- A heavy glass tube stands between two steel flanges. One of these goes on each end, to centre the glass and keep it off the steel. The same part must serve both ends.
- Datum: the end face of the glass. The bore is 140 mm; the outside is ground to 159.4 mm for the first 4 mm, then 160 mm, with a 0.3 mm chamfer at the end.
- Each flange has a round recess of 163 mm.
- Lower end: the glass must stand 3.7 mm off the recess floor. Liquid pressure presses it down with 2.4 kN.
- Upper end: the floor is 4 mm away, give or take 0.25 mm. An O-ring, 143 × 5 mm, fills that gap and is pushed outward by 8 bar. It needs backing, but the part must not carry load here.
- It has to stay on the glass during assembly.
- 2 to 30 °C; salt buffers, sodium hydroxide, 20% ethanol.
- 200 a year.

Glass chips where it touches steel, so the ring between them must be softer, yet not creep away under a steady load. UHMW-PE does both and resists the caustic and ethanol. The ring is turned from thick tube and faced to thickness.

The floor is 3.7 mm thick. At the bottom it sets the height of the glass. It bears on about 1,320 mm², so 2.4 kN gives 1.8 MPa, a small part of what the plastic bears. At the top the same 3.7 mm leaves 0.3 mm to the steel, so with 0.25 mm of length error it still carries nothing.

The bore of 153.4 mm lies just outside the O-ring and backs it, leaving only that 0.3 mm slit.

A skirt 3 mm high grips the ground end of the glass. Its 159.3 mm bore is 0.1 mm tight, so the ring stays on while the tube is lowered in. It stops 1 mm short of the 160 mm shoulder. The outside is 162.7 mm, which centres the glass within 0.15 mm.

The model, in CadQuery:

```python
"""Cushion. Pushed on each end of the glass, it centres it and keeps it off the steel; the upper one backs the O-ring and stays clear of its seat.

z = 0 is the face towards the steel; the end face of the glass lies at z = CUSHION_T, and the skirt points up along the glass. The upper one is turned over.
"""

import cadquery as cq

EDGE = 0.5
RECESS_D = 163
CUSHION_BORE, CUSHION_T, CUSHION_H, CUSHION_PLAY, CUSHION_GRIP = 153.4, 3.7, 6.7, 0.3, 0.1
TUBE_SEAT_D = 159.4

result = (
    cq.Workplane("XY")
    .circle((RECESS_D - CUSHION_PLAY) / 2)
    .extrude(CUSHION_H)
    .faces("<Z")
    .edges()
    .chamfer(EDGE)
    .cut(cq.Workplane("XY").circle(CUSHION_BORE / 2).extrude(CUSHION_H))
    .cut(
        cq.Workplane("XY")
        .workplane(offset=CUSHION_T)
        .circle((TUBE_SEAT_D - CUSHION_GRIP) / 2)
        .extrude(CUSHION_H - CUSHION_T)
    )
)
```
